- The part separates two back-to-back parcel compartments in a locker on a delivery robot.
- Datum: the shelf's top face, in the plane between the compartments.
- Walls: two aluminium sheets face each other 319 mm apart. Each has 4.4 mm holes 14 mm to one side of the plane, at heights 40 and 170.
- Above: one wall ends at 222 mm; the roof's underside is at 247, and its flange hangs down to 225 at the other wall.
- It is lowered in from the open top before the roof goes on.
- Load: parcels lean on it with up to 100 N, spread.
- Dry inside, -10 to 45 °C.
- Quantity: 200 a year.

A flat sheet with a flange at each end does the whole job, cut by laser from 1.5 mm 5052, bent and powder coated. Both flanges turn the same way, so all four blind rivets are set from one compartment.

Over the flanges it is 318 mm wide, which leaves 0.5 mm a side to lower it between the walls. The flanges are 25 mm deep, and their holes match those of the walls.

With 100 N spread over the sheet, a span of 312 mm bends with 3.9 N m: 47 MPa in the 219.5 mm of height that reach the flanges, a quarter of yield. It gives at most 9 mm, less with riveted ends, and springs back.

The foot stands 0.5 mm off the shelf. The flanges end at 220 mm, below the roof's flange. A sheet that ended there too would leave a gap of 27 mm under the roof, through which a flat parcel could slide. So between the flanges the sheet rises to 243 mm, which leaves 4 mm under the roof. This raised part stops 10 mm short of each wall, to clear the roof's flange and its screws.

CAD program (build123d, mm):

```python
"""Upper divider. z counts from the ground, and the shelf's top face lies at 970; x counts from the face of the lower wall, y from the plane between the compartments."""

from build123d import *

SEAM = 0.5
BOX_L = 810
BAR = 40
SHEET = 1.5
MID_RAIL_Z = 950
UPRIGHT_X = 56
UPRIGHT_W = 60
CHANNEL_X = UPRIGHT_X + UPRIGHT_W / 2
WALL_TOP = 1192
ROOF_Z = 1219
ROOF_GAP, WALL_GAP = 4.5, 10  # from the sheet's raised part to the roof, and to each wall, where the roof's flange and screws are
SHELF_Z = MID_RAIL_Z + BAR / 2
BAY_L, LIP, DROP_IN = BOX_L / 2 - CHANNEL_X, 22, 0.5  # shelves, dividers and roof are this much short at each end
RIVET_HOLE = 4.4
SHELF_RIVET_Y = 200
DIVIDER_RIVETS = ((660, 900), (1010, 1140))
SIDES = (-1, 1)
X = Vector(1, 0, 0)
Y = Vector(0, 1, 0)
ON_BASE = (Align.CENTER, Align.CENTER, Align.MIN)


def rod(diameter, start, end, points=((0, 0),), plane=Plane.XY, mode=Mode.ADD):
    """Cylinders between two heights over a plane."""
    with Locations(*(Location(plane) * Pos(x, y, min(start, end)) for x, y in points)):
        Cylinder(diameter / 2, abs(end - start), align=ON_BASE, mode=mode)


def bore(diameter, start, end, points=((0, 0),), plane=Plane.XY):
    rod(diameter, start, end, points, plane, Mode.SUBTRACT)


def block(xs, ys, zs, mode=Mode.ADD):
    with Locations((sum(xs) / 2, sum(ys) / 2, sum(zs) / 2)):
        Box(*(abs(b - a) for a, b in (xs, ys, zs)), mode=mode)


def flange(start, end, outward, up, thickness, length, angle=90, radius=None):
    """Bends a flange toward up from the plate's edge that runs from start to end on its up side; length is the straight part."""
    start, end, outward, up = Vector(start), Vector(end), Vector(outward), Vector(up)
    edge = Face(Wire.make_polygon([start, end, end - up * thickness, start - up * thickness]))
    axis = Axis(start + up * (radius or thickness), outward.cross(up))
    revolve(edge, axis, angle)
    extrude(edge.rotate(axis, angle), amount=length, dir=outward.rotate(Axis((0, 0, 0), axis.direction), angle))


BAY_ENDS = (DROP_IN + 2 * SHEET, BAY_L - DROP_IN - 2 * SHEET)
RIVETS = [(s * SHELF_RIVET_Y, SHELF_Z - 14) for s in SIDES] + [(14, z) for pair in DIVIDER_RIVETS for z in pair]
foot = SHELF_Z + SEAM
lip_top = WALL_TOP - 2
top = ROOF_Z - SHEET - ROOF_GAP
rivets = DIVIDER_RIVETS[1]

with BuildPart() as wall:
    block(BAY_ENDS, (0, SHEET), (foot, lip_top))
    block((WALL_GAP, BAY_L - WALL_GAP), (0, SHEET), (foot, top))  # rises between the flanges, to keep flat parcels apart
    for x, way in zip(BAY_ENDS, (-X, X)):
        flange((x, SHEET, foot), (x, SHEET, lip_top), way, Y, SHEET, LIP)
    bore(RIVET_HOLE, 0, BAY_L, [(RIVETS[-1][0], z) for z in rivets], Plane.YZ)

result = wall.part
```
